Mount a control board and a small computer upright at the rear of a transport robot, both facing the rear so that a fitter reaches their plugs. 400 a year, indoors.

Datum: the base plate's top face, on the mounting face, at the board's middle. The board is 180 × 64 mm on six M3 standoffs at x = 0 and ±85, 19 and 73 mm up; they clinch into 4.2 mm holes. The computer weighs 0.45 kg and takes M3 screws from the rear at x = ±82, 89 and 125 mm up.

The base plate has M4 threads 17.5 mm behind the mounting face, at x = -80, -25 and 28. Beyond x = 43 it is cut away: there, from x = 50, a caster's seat swings up to 10.5 mm above the datum, under your part. A top plate closes the space 136 mm up. Bumps reach 2 g.

The load is about 12 N, so stiffness is easy and the threads decide the sheet. I take 3 mm DC01, which gives an M3 screw six turns without a nut. It is laser cut, folded once and zinc plated, with the threads masked.

The upright is 200 mm wide and 134 mm high, 2 mm under the top plate, because board and computer together fill nearly the whole height. A foot folds to the rear, under the board, and takes three M4 screws. They go in before the board and the computer are mounted, because the computer stands 40 mm out, right over two of them.

The caster's seat needs the lower corner. I cut the foot and the upright away from x = 40 outward, up to 13 mm above the base plate. That leaves 2.5 mm over the seat at its highest, and the upright still runs full width behind both units.

The part in CadQuery (millimetres):

```python
"""Board bracket, drawn in its place in the robot: the brief's datum lies at (60, 258.5, 95), x points to the robot's left, y to its rear and z up."""

import cadquery as cq

CLEAR = {3: 3.4, 4: 4.5, 5: 5.5, 6: 6.6, 8: 9.0}
PANEL_T = 3
BASE_Z = 89
BASE_T = 6
BASE_TOP = BASE_Z + BASE_T
PANEL_X, PANEL_Y, PANEL_W, PANEL_TOP, PANEL_FOOT, PANEL_SCREW_X, PANEL_SCREW_Y = 60, 257, 200, 229, 30, (-20, 35, 88), 276
PANEL_NOTCH = (100, 108)  # the cut over the caster's seat: its inner edge and its top
BOARD_Z = 141
BOARD_HOLE_X = (-85, 0, 85)
BOARD_HOLE_Y = 27
STANDOFF_D = 4.2
COMPUTER_Z = 202
COMPUTER_SCREW = (82, 18)


def grid(x, y, at=(0, 0)):
    return [(at[0] + i * x, at[1] + j * y) for j in (-1, 1) for i in (1, -1)]


PANEL_SCREWS = [(x, PANEL_SCREW_Y) for x in PANEL_SCREW_X]
BOARD_HOLES = [(x, s * BOARD_HOLE_Y) for x in BOARD_HOLE_X for s in (1, -1)]
PANEL_STANDOFFS = [(PANEL_X + x, BOARD_Z + z) for x, z in BOARD_HOLES]
COMPUTER_SCREWS = grid(*COMPUTER_SCREW, (PANEL_X, COMPUTER_Z))

PANEL_FACE = PANEL_Y + PANEL_T / 2
PANEL_FRONT = PANEL_FACE - PANEL_T
FOOT_TOP = BASE_TOP + PANEL_T
FOOT_END = PANEL_Y + PANEL_FOOT

# the folded sheet, with an inner radius of one thickness
bracket = (
    cq.Workplane("YZ", origin=(PANEL_X, 0, 0))
    .polyline([
        (PANEL_FRONT, BASE_TOP),
        (FOOT_END, BASE_TOP),
        (FOOT_END, FOOT_TOP),
        (PANEL_FACE, FOOT_TOP),
        (PANEL_FACE, PANEL_TOP),
        (PANEL_FRONT, PANEL_TOP),
    ])
    .close()
    .extrude(PANEL_W / 2, both=True)
    .edges(cq.selectors.NearestToPointSelector((PANEL_X, PANEL_FACE, FOOT_TOP)))
    .fillet(PANEL_T)
    .edges(cq.selectors.NearestToPointSelector((PANEL_X, PANEL_FRONT, BASE_TOP)))
    .fillet(2 * PANEL_T)
)

notch = (
    cq.Workplane("XY")
    .box(PANEL_W, 2 * PANEL_FOOT, PANEL_W, centered=(False, True, False))
    .edges("|Y")
    .fillet(PANEL_T)
    .translate((PANEL_NOTCH[0], PANEL_Y, PANEL_NOTCH[1] - PANEL_W))
)
bracket = bracket.cut(notch)

bracket = bracket.cut(
    cq.Workplane("XY", origin=(0, 0, BASE_TOP))
    .pushPoints(PANEL_SCREWS)
    .circle(CLEAR[4] / 2)
    .extrude(PANEL_T)
)
for points, d in ((PANEL_STANDOFFS, STANDOFF_D), (COMPUTER_SCREWS, 3)):
    bracket = bracket.cut(
        cq.Workplane("XZ", origin=(0, PANEL_FACE, 0))
        .pushPoints(points)
        .circle(d / 2)
        .extrude(PANEL_T)
    )

result = bracket
```
